Two neighbouring AA cells, one plus end and one minus end, must be joined at the end wall of a toy's plastic battery tray. With the tray's floor and end wall as datum, the cell axes are 9.3 mm up and 14.9 mm apart, and the cell ends stand 3.0 mm from the wall for the longest cells, further for short ones. The tray is 16.6 mm deep. Shoulders beside the plus end leave 6.8 mm of width, and come within 1.2 mm of the wall where the connection passes. The floor is 1.3 mm thick and can have a slot 3.9 mm wide. Current is 0.45 A, with 1.3 A at a start. Parents change cells many times, and 400,000 pieces are needed a year.

Spring and conductor are one strip: 0.3 mm phosphor bronze, nickel plated against corrosion and cut and bent in a progressive die.

A flat bar 4 mm high lies against the wall, behind the shoulders, and joins two fingers 6 mm wide. Each finger rises up the wall, turns over with a 0.9 mm inside radius and comes down toward the cell. That loop packs a long spring into about 3 mm. It touches roughly 8 mm above the floor, near the cell's axis. Its slope lets a cell slide in from above, and the tip curls back so that the cell slides out again. I estimate 1.2 to 3.5 N over the range of cell lengths, to be tested. That takes about 1 mm of travel on the longest cells, so the free fingers reach 4.0 mm from the wall. For this the loop is bent 7.8° further open than it stands with a cell in place. Bent to that pressed shape, 3.1 mm from the wall, the fingers would press the longest cells by only 0.1 mm and miss short ones.

A 4 mm tail grips in the slot. After fitting, its edges are pinched into small lugs under the floor, so no screw or glue is needed.

The model, in CadQuery:

```python
"""Bridge contact, drawn as fitted, without cells: its fingers free, and the lugs of its tail pinched out."""

import math
import cadquery as cq

THIN = 1.3
CELL_PITCH = 14.9
STRIP, FINGER_W, TAIL, TAIL_LUG, BAR_H, BEND_R = 0.3, 6.0, (4.0, 4.3), 0.35, 4.0, 0.9
FINGER_SET = 7.8  # degrees that the loop stands further open without a cell: the free fingers reach 4.0 from the wall
FINGER = [(14.6, 90.0), (0.2, 85.7 - FINGER_SET), (6.7, 40.0), (1.6, 0.0)]  # a straight, and the bend after it: up the wall, over, and down to the cell


def both_sides(half):
    return [*half, *[(-u, v) for u, v in reversed(half)]]


def finger_side(offset):
    """The ends of the straights and bends, in turn, along one side of the strip."""
    y, z, angle = offset, -TAIL[1], 0.0
    radius = BEND_R + STRIP - offset
    points = [(y, z)]
    for k, (straight, bend) in enumerate(FINGER):
        length = straight + (k == 0) * TAIL[1]
        y += length * math.sin(angle)
        z += length * math.cos(angle)
        points.append((y, z))
        if bend:
            turned = angle + math.radians(bend)
            y += radius * (math.cos(angle) - math.cos(turned))
            z += radius * (math.sin(turned) - math.sin(angle))
            points.append((y, z))
            angle = turned
    return points


def finger_section():
    """The bent strip, seen from its edge: y toward the cell, z up from the tray's floor."""
    outer, inner = finger_side(0), finger_side(STRIP)[::-1]
    section = cq.Workplane("YZ").moveTo(*outer[0])
    for side in (outer, inner):
        if side is inner:
            section = section.lineTo(*inner[0])
        for k, point in enumerate(side[1:]):
            if k % 2:
                section = section.tangentArcPoint(point, relative=False)
            else:
                section = section.lineTo(*point)
    return section.close()


def tail_edge(staked):
    """One edge of the tail; it is pinched out into a lug under the tray's floor after fitting."""
    half, catch = TAIL[0] / 2, -THIN - 0.02
    lug = [(half - 0.1, catch - 1.2), (half + TAIL_LUG, catch - 0.4), (half + TAIL_LUG, catch), (half, catch)]
    return [(half - 0.2, -TAIL[1]), *(lug if staked else [(half, 1 - TAIL[1])]), (half, 0)]


def contact_outline(bridge, top, staked):
    """One finger or a bar with two, above the tail."""
    tail = tail_edge(staked)
    if not bridge:
        return both_sides([*tail, (FINGER_W / 2, 0), (FINGER_W / 2, top)])
    outer, inner = (CELL_PITCH + FINGER_W) / 2, (CELL_PITCH - FINGER_W) / 2
    return both_sides([*tail, (outer, 0), (outer, top), (inner, top), (inner, BAR_H)])


bridge = True
staked = True

blank = cq.Workplane("XZ", origin=(0, 5, 0)).polyline(contact_outline(bridge, 17, staked)).close().extrude(6)
strip = finger_section().extrude(CELL_PITCH, both=True).intersect(blank)

result = strip
```
